- Keeps a drone's battery in its bay; one on each side, opened with a fingertip.
- Datum: the seam between the battery's lid (above) and the fuselage (below).
- It is fixed to the lid and lets go of the fuselage.
- Fuselage window: 14 wide, from 29 to 34 below the seam, in a 1.5 mm wall.
- The side is curved. Taking the window's top as zero, the surface lies 3 mm further in at the seam and about 5.4 further in at 11 above it.
- The battery weighs 3 kg and lifts straight out. Allow for a gust that throws it upward at 1 g: 15 N on each catch.
- Opened and closed at every flight, in cold, heat and rain.
- 600 a year.

A catch used at every flight must bend often without tiring, so I size it as a spring. It is a strip 20 mm wide and 3.2 mm thick, curved to the aircraft's side. Its top 11 mm is bonded to the lid, and the rest hangs free over the fuselage.

The hook reaches 1.3 mm into the window. To let go, the arm bends by that much over 29.5 mm, a strain of 3 × 3.2 × 1.3 / (2 × 29.5²) = 0.7%, which PA12 bears repeatedly. It takes about 14 N at the hook, and less at the lip further down.

The hook's upper face is flat, so an upward pull cannot cam it open. Its lower face slopes, so it rides into place as the battery goes down. At 13.4 mm it fills the window's width with 0.3 mm a side. Its upper face lies 0.5 mm below the window's top. Powder printing holds about ±0.3 mm, so with only 0.05 mm of play many hooks would stay outside the window and hold nothing; with 0.5 mm, at least 0.2 mm is left for the gluing. The bottom edge turns outward as a lip for the finger.

Powder printing gives the curve and hook without a tool.

The part in build123d (millimetres):

```python
"""Battery catch. Bonded to the lid, it reaches down the fuselage's side and hooks into a window. Its lip is lifted to let go.
z is up, with the seam at z = 75; y is outward from the aircraft's middle; the catch is centred on x = 0."""

from bisect import bisect
from build123d import *

BOND = 0.1  # glue line
POD_ROWS = [(0, -5, 9, 7, 2, 2), (5, -11, 18, 12, 2, 2), (18, -20, 29, 21, 2.1, 3), (48, -32, 45, 33, 2.2, 4), (110, -47, 68, 47, 2.3, 8),
            (180, -60, 89, 57, 2.4, 13), (230, -64, 103, 61, 2.5, 17), (275, -66, 122, 62, 2.5, 21), (325, -66, 133, 63, 2.6, 24), (385, -64, 135, 63, 2.6, 25),
            (440, -61, 125, 62, 2.6, 25), (472, -58, 108, 61, 2.6, 24), (500, -55, 92, 59, 2.6, 22), (560, -49, 81, 55, 2.5, 17), (640, -40, 65, 47, 2.3, 10),
            (720, -34, 51, 38, 2.2, 6), (790, -32, 42, 32, 2.1, 4), (848, -31, 36, 29, 2, 2)]
BARB = 1.3
CATCH_X = (354, 374)
CATCH_Z = (38, 86)
CATCH_HOOK = (41, 46)
CATCH_THICK = 3.2
CATCH_PLAY = 0.5  # from the hook up to the window's top; printing holds about 0.3 either way


def prism(axis, points, a, b, radius=0):
    """A polygon drawn along "x" (points are y, z), "y" (x, z) or "z" (x, y), from a to b."""
    k = "xyz".index(axis)
    face = Face(Wire.make_polygon([(*p[:k], a, *p[k:]) for p in points]))
    if radius:
        face = face.fillet_2d(radius, face.vertices())
    return Solid.extrude(face, [(b - a) * (i == k) for i in range(3)])


def row_at(rows, s):
    """The row at station s, on curves that pass through the given rows and never overshoot them."""
    rates = [[(v - u) / (b[0] - a[0]) for u, v in zip(a, b)] for a, b in zip(rows, rows[1:])]
    slopes = [rates[0], *([2 * p * q / (p + q) if p * q > 0 else 0 for p, q in zip(a, b)] for a, b in zip(rates, rates[1:])), rates[-1]]
    k = min(max(bisect([r[0] for r in rows], s) - 1, 0), len(rows) - 2)
    h = rows[k + 1][0] - rows[k][0]
    t = (s - rows[k][0]) / h
    return [(1 + 2 * t) * (1 - t) ** 2 * a + t * (1 - t) ** 2 * h * p + t * t * (3 - 2 * t) * b + t * t * (t - 1) * h * q
            for a, b, p, q in zip(rows[k], rows[k + 1], slopes[k], slopes[k + 1])]


def hull_side(rows, x, z):
    _, z0, z1, half, n, mid = row_at(rows, x)
    return half * (1 - ((z - mid) / ((z1 if z > mid else z0) - mid)) ** n) ** (1 / n)


def pod_side(x, z):
    return hull_side(POD_ROWS, x, z)


def outline(curves, place, extra=()):
    """A closed section: splines through each list of points, joined by straight lines by way of the extra points."""
    lists = [[Vector(place(*p)) for p in points] for points in curves]
    edges = [Edge.make_spline(points, parameters=list(range(len(points)))) for points in lists]
    ends = [lists[-1][-1], *(Vector(place(*p)) for p in extra), lists[0][0]]
    pairs = [(a[-1], b[0]) for a, b in zip(lists, lists[1:])] + list(zip(ends, ends[1:]))
    return Wire(edges + [Edge.make_line(a, b) for a, b in pairs if (a - b).length > 1e-6])


(x0, x1), (low, top), (hook_low, hook_top) = CATCH_X, CATCH_Z, CATCH_HOOK
flank = lambda z: max(pod_side(x, z) for x in (x0, (x0 + x1) / 2, x1)) + BOND
zs = [low + (top - low) * k / 6 for k in range(7)]
section = outline([[(flank(z), z) for z in zs], [(flank(z) + CATCH_THICK, z) for z in zs[::-1]]], lambda y, z: ((x0 - x1) / 2, y, z))
tip, grip = flank(hook_top) - BOND - BARB, (x1 - x0) / 2 - 3.3
back, lip = flank(hook_low) + 0.6, flank(low)
with BuildPart() as part:
    add(Solid.extrude(Face(section), (x1 - x0, 0, 0)))
    add(prism("x", [(tip, hook_top - CATCH_PLAY), (tip, hook_top - 1.5), (back - 0.4, hook_low + 0.3), (back, hook_low + 0.3), (back, hook_top - CATCH_PLAY)], -grip, grip))
    add(prism("x", [(lip, low), (lip + CATCH_THICK, low), (lip + CATCH_THICK + 1.5, low - 3), (lip + 2.5, low - 3)], (x0 - x1) / 2, (x1 - x0) / 2))

result = part.part
```
